- Drives a mower's generator by belt from the engine's crankshaft.
- Datum: the crankshaft's shoulder; the shaft points down.
- Shaft: 25.4 mm, with a 6.35 mm square key standing out to 15.9 mm from the axis.
- A cutter hub, 44 mm in diameter, bears against this part from below, 38 mm under the datum. One centre bolt clamps both against the shoulder.
- Belt: one narrow V-belt, section SPZ, 9.7 × 8 mm, its middle 28 mm below the datum.
- Engine 2,300 rpm; generator about 4,100 rpm, with a pulley of 66 mm datum diameter.
- Power: about 3.1 kW.
- The deck lies 6 to 15 mm below the datum, with a 70 mm hole round the shaft.
- A cover stands 66 mm from the axis at each side, its floor 40 mm below the datum. Damp and dust get in.
- 300 a year.

Speed sets the diameter: 66 × 4,100 / 2,300 is about 118 mm at the belt's datum line. An SPZ belt's datum line lies 2 mm inside the rim, so the outside is 122 mm, with 5 mm left to the cover.

The part is also a spacer in the clamped stack. I make it exactly 38 mm long: a rim 20 mm wide at the bottom, centred on the belt, and a 44 mm boss above it up to the shoulder. The boss matches the hub's diameter, so the clamping force runs straight through. It passes through the deck's hole, and the rim turns 3 mm under the deck and 2 mm over the cover's floor.

The groove has 38 degree flanks, the standard angle above 80 mm, and is 11 mm deep, so the belt wedges on its sides and never touches the bottom.

It is turned from C45 bar in one piece, then the keyway is broached through to 16.1 mm from the axis, just clear of the key's top. The torque is only about 13 N m. Zinc plating keeps rust off the flanks.

The model, in CadQuery:

```python
"""Engine pulley. The origin is on the axis at the lower face, 38 mm under the crankshaft's shoulder; Z points up."""

from math import radians, tan
import cadquery as cq

DECK_TOP = 220
DOUBLER_T = 6
ENGINE_Z = DECK_TOP + DOUBLER_T
CRANK_D = 25.4
CRANK_KEY = (6.35, 6.35, 63.5)
CRANK_KEYWAY = 16.1
CRANK_END = 162
CRANK_L = 80
CRANK_COLLAR = 10
ENGINE_RISE = CRANK_END + CRANK_L - ENGINE_Z
PULLEY_LOW = 194
PULLEY_W = 20
ENGINE_PULLEY_D = 122
PULLEY_BOSS_D = 44
BELT_W = 9.7
GROOVE_DEPTH = 11
GROOVE_ANGLE = 38
SMALL_GROOVE_ANGLE = 34


def bored(outside, d):
    """The section of a hub: this outside, and a bore with a lead-in at each end."""
    low, high = outside[0][1], outside[-1][1]
    return [*outside, (d / 2 + 0.5, high), (d / 2, high - 0.5), (d / 2, low + 0.5), (d / 2 + 0.5, low)]


def vee_rim(d):
    angle = GROOVE_ANGLE if d > 80 else SMALL_GROOVE_ANGLE
    r, middle, flank = d / 2, PULLEY_W / 2, BELT_W / 2 - GROOVE_DEPTH * tan(radians(angle / 2))
    return [(r - 0.5, 0), (r, 0.5), (r, middle - BELT_W / 2), (r - GROOVE_DEPTH, middle - flank), (r - GROOVE_DEPTH, middle + flank),
            (r, middle + BELT_W / 2), (r, PULLEY_W - 0.5), (r - 0.5, PULLEY_W)]


CRANK_SHOULDER = ENGINE_RISE - CRANK_COLLAR
BOSS_TOP = ENGINE_Z + CRANK_SHOULDER - PULLEY_LOW
ENGINE_PULLEY = [*vee_rim(ENGINE_PULLEY_D), (PULLEY_BOSS_D / 2, PULLEY_W), (PULLEY_BOSS_D / 2, BOSS_TOP - 0.5), (PULLEY_BOSS_D / 2 - 0.5, BOSS_TOP)]

keyway = cq.Workplane("XY").center(CRANK_KEYWAY / 2, 0).rect(CRANK_KEYWAY, CRANK_KEY[0]).extrude(BOSS_TOP)

pulley = (
    cq.Workplane("XZ")
    .polyline(bored(ENGINE_PULLEY, CRANK_D))
    .close()
    .revolve(360, (0, 0), (0, 1))
    .cut(keyway)
)

result = pulley
```
